Between a servo motor's rear plate, at up to about 100 °C, and a cap with electronics that should stay cooler, a frame must fill 16 mm between two flat gaskets and keep the heat back. Four 5 mm steel sleeves centred 31 mm from the middle both ways carry the screw force and must pass through it; inside, an encoder's mounting strip reaches 31.5 mm to either side, and the cap's rim outside is 73.6 mm square. It is splashed with coolant; 2,000 are wanted a year.

The frame carries only gasket pressure, so it can be plastic. With about 1,000 mm² of section over 16 mm, aluminium would pass 10 W/K; glass-filled PBT passes about 0.02 W/K and keeps its shape at the plate's temperature. It is injection moulded.

The outside is 73.3 mm square, just inside the cap's rim along the sides. Its corners are clipped by 3 mm and the cap's by 3.7 mm, so there the frame stands out by about 0.3 mm. Walls are 3.2 mm, which leaves about 2 mm beside the encoder's strip and gives the gaskets a land. Bosses of 5.3 mm radius surround the sleeves.

All upright faces draft by 0.5° the same way, so wall thickness stays even and one core forms the window and all four holes. The holes taper from 5.4 to 5.1 mm: the sleeves pass freely at the wide end and are guided closely at the narrow one.

The model, in FreeCAD:

```python
"""Spacer."""

import math
import FreeCAD as App
import Part
from FreeCAD import Vector

CAP_SCREW = 31
CAP_SCREWS = [(i * CAP_SCREW, j * CAP_SCREW) for i in (1, -1) for j in (1, -1)]
SPACER, SPACER_L, SPACER_CLIP, SPACER_DRAFT = 73.3, 16, 3, 0.5
SPACER_WALL, SPACER_BOSS_R, SPACER_HOLE = 3.2, 5.3, 5.4


def outline_wire(corner, inset, z):
    """Four turned copies of a corner's arcs, joined by lines and moved inward by inset.

    Each arc is (x, y, radius, start, end), with its angles in degrees.
    """
    arcs = []
    for turn in (0, 90, 180, 270):
        rotation = App.Rotation(Vector(0, 0, 1), turn)
        for x, y, radius, start, end in corner:
            centre = rotation.multVec(Vector(x, y, 0)) + Vector(0, 0, z)
            # rounded corners shrink, hollows grow
            r = radius - inset if end > start else radius + inset
            points = []
            for angle in (start, (start + end) / 2, end):
                a = math.radians(angle + turn)
                points.append(centre + Vector(r * math.cos(a), r * math.sin(a), 0))
            arcs.append(points)

    edges = []
    for points, following in zip(arcs, arcs[1:] + arcs[:1]):
        edges.append(Part.Arc(*points).toShape())
        if (following[0] - points[2]).Length > 1e-6:
            edges.append(Part.LineSegment(points[2], following[0]).toShape())
    return Part.Wire(edges)


def drafted(corner, height, angle):
    """A prism on z = 0 that narrows upward."""
    inset = height * math.tan(math.radians(angle))
    return Part.makeLoft([outline_wire(corner, 0, 0), outline_wire(corner, inset, height)], True, True)


def clipped_square(side, clip, radius=1.5):
    x = side / 2 - radius
    y = side / 2 - clip - radius * math.tan(math.radians(22.5))
    return [(x, y, radius, 0, 45), (y, x, radius, 45, 90)]


def opening(side, boss, radius=1.5):
    """The window inside the spacer: a square less the four bosses round the sleeves."""
    x = side / 2 - radius
    dx = x - CAP_SCREW
    dy = math.sqrt((boss + radius) ** 2 - dx ** 2)
    y = CAP_SCREW - dy
    a = math.degrees(math.atan2(dy, -dx))
    return [
        (x, y, radius, 0, a),
        (CAP_SCREW, CAP_SCREW, boss, a - 180, -90 - a),
        (y, x, radius, 90 - a, 90),
    ]


slope = math.tan(math.radians(SPACER_DRAFT))
spacer = drafted(clipped_square(SPACER, SPACER_CLIP, 1), SPACER_L, SPACER_DRAFT)
spacer = spacer.cut(drafted(opening(SPACER - 2 * SPACER_WALL, SPACER_BOSS_R), SPACER_L, SPACER_DRAFT))
for x, y in CAP_SCREWS:
    spacer = spacer.cut(
        Part.makeCone(SPACER_HOLE / 2, SPACER_HOLE / 2 - SPACER_L * slope, SPACER_L, Vector(x, y, 0))
    )

result = spacer
Part.show(result)
```
